A short toothed belt drives the screw of a robot's gripper. It runs in a pocket of an aluminium case, and the open side needs a lid.

- Measured from the pocket's middle, the opening reaches 30 mm to each side and 86 mm up and down, with 20 mm corners.
- The case's flat rim ends 55 mm to each side, 96 mm up and 116 mm down. Its upper corners have a 40 mm radius, its lower ones 6 mm. Nothing may stand out beyond it.
- Four M4 threads lie 43 mm to each side, at 42 mm up and 102 mm down.
- Pulleys, belt and all screw heads stay below the rim. The case's own four screws lie in 14.5 mm counterbores in the rim, 42 mm to each side, at 26 mm and 60 mm down.
- It keeps chips and fingers off the belt, and is taken off to set the belt's tension.
- It rides at the end of the arm, so every gram counts. 1,000 a year.

Nothing reaches above the rim, so the lid can be flat. I laser-cut it from 5052-H32 sheet and anodise it. It weighs about 0.18 kg; steel of the same thickness would weigh nearly three times that.

It takes the full outline of the rim, 110 x 212 mm, with the same 40 mm upper corners. That gives the widest bearing face against chips, 25 mm at the sides and 10 mm at the top, and leaves no ledge where they collect. At each counterbore in the rim, 4.75 mm of that face is left toward the pocket and 5.75 mm toward the edge.

The upper screws sit well below the top edge, so 54 mm of lid stands free of them. At 3.04 mm the sheet is stiff enough to lie flat there, and a push from outside only presses it on to the rim. Four 4.5 mm holes take M4 screws, so the lid is off in a minute when the belt needs tension.

The part in CadQuery (millimetres):

```python
"""Belt lid. It lies on the rim at z = 0; y points up, and the pocket's middle is at x = 0, y = -82."""

import cadquery as cq

CLEAR = {3: 3.4, 4: 4.5, 5: 5.5, 6: 6.6, 8: 9, 10: 11, 12: 13.5, 16: 17.5, 20: 24}

BEAM_HALF = 55
END_FOOT = -198
LID_T = 3.04
BELT_CASE = [(-BEAM_HALF, END_FOOT), (BEAM_HALF, END_FOOT), (BEAM_HALF, 14), (-BEAM_HALF, 14)]
LID_SCREWS = [(x, y) for x in (-43, 43) for y in (-184, -40)]

result = (
    cq.Workplane("XY")
    .polyline(BELT_CASE)
    .close()
    .extrude(LID_T)
    .edges("|Z")
    .edges("<Y")
    .fillet(6)
    .edges("|Z")
    .edges(">Y")
    .fillet(40)
    .faces(">Z")
    .workplane(origin=(0, 0, 0))
    .pushPoints(LID_SCREWS)
    .hole(CLEAR[4])
)
```
